- Job: floor, front, back and front and rear rims of a small open boiling tank. Heights are above the shelf, x is from the tank's centre, seen from the front.
- Two end plates close it. Their inner faces are 314 mm apart and they are 279 mm deep; all seams are welded.
- The rim's top is at 228. A gasket channel made for 2 mm sheet pushes onto its inner edge, which must lie 19 mm in from the outer faces.
- Front wall connections: water inlet at x −106, height 211, hole 7 mm; overflow at x −56, height 178, bore 18 mm; drain spigot, 21.3 mm outside, at x 138, height 43, welded from inside.
- As little water as possible may stay below the drain.
- Load: 139 mm of water plus 15 mbar, at 100 °C, with scale.
- 600 a year.

One folded U gives floor, both walls and both rims with no seam between them. I use 2 mm stainless 304, which resists hot water, welds well and fits the gasket channel. Laser cutting and a press brake need no special tool at 600 a year.

Water and steam press on the floor with about 0.0029 N/mm². As a simply supported plate it sees 0.35 × 0.0029 × 275² / 2² = 19 MPa, so strength is no concern.

The drain sets the floor's height. Its 21.5 mm hole reaches down to 32.25. With the floor's upper face at 30 and a 2 mm inside bend, the flat wall starts at 32, so the floor can't come higher. A hole that close to a bend would distort in folding, so it is cut small and opened out afterwards. The rims turn in 19 mm.

The model, in CadQuery:

```python
"""Tank body."""

import cadquery as cq

T = 2
BEND_R = 2
TANK_W = 314
TANK_D = 279
FLOOR_Z = 28
RIM_Z = 228
RIM_W = 19
FRONT_Y = -TANK_D / 2
FILL_AT, OVERFLOW_AT, DRAIN_AT = (-106, 211), (-56, 178), (138, 43)
FILL_HOLE, OVERFLOW_HOLE = 7, 18  # they leave an air gap of 1 1/2 in
DRAIN_HOLE = 21.5


def pierce(body, d, at, t):
    """Hole through the front wall."""
    tool = (
        cq.Workplane("XZ", origin=(0, FRONT_Y, 0))
        .moveTo(*at)
        .circle(d / 2)
        .extrude(2 * t, both=True)
    )
    return body.cut(tool)


tip = TANK_D / 2 - RIM_W
height = RIM_Z - FLOOR_Z

# Bent sheet, open at both ends
inside = (
    cq.Workplane("XY", origin=(0, 0, FLOOR_Z + T))
    .box(TANK_W, TANK_D - 2 * T, height - 2 * T, centered=(True, True, False))
    .edges("|X")
    .fillet(BEND_R)
)
body = (
    cq.Workplane("XY", origin=(0, 0, FLOOR_Z))
    .box(TANK_W, TANK_D, height, centered=(True, True, False))
    .edges("|X")
    .fillet(BEND_R + T)
    .cut(inside)
)

# Open top between the rims
body = body.cut(
    cq.Workplane("XY", origin=(0, 0, RIM_Z)).box(TANK_W + 2, 2 * tip, 4 * T)
)

for at, d in ((FILL_AT, FILL_HOLE), (OVERFLOW_AT, OVERFLOW_HOLE), (DRAIN_AT, DRAIN_HOLE)):
    body = pierce(body, d, at, T)

result = body
```
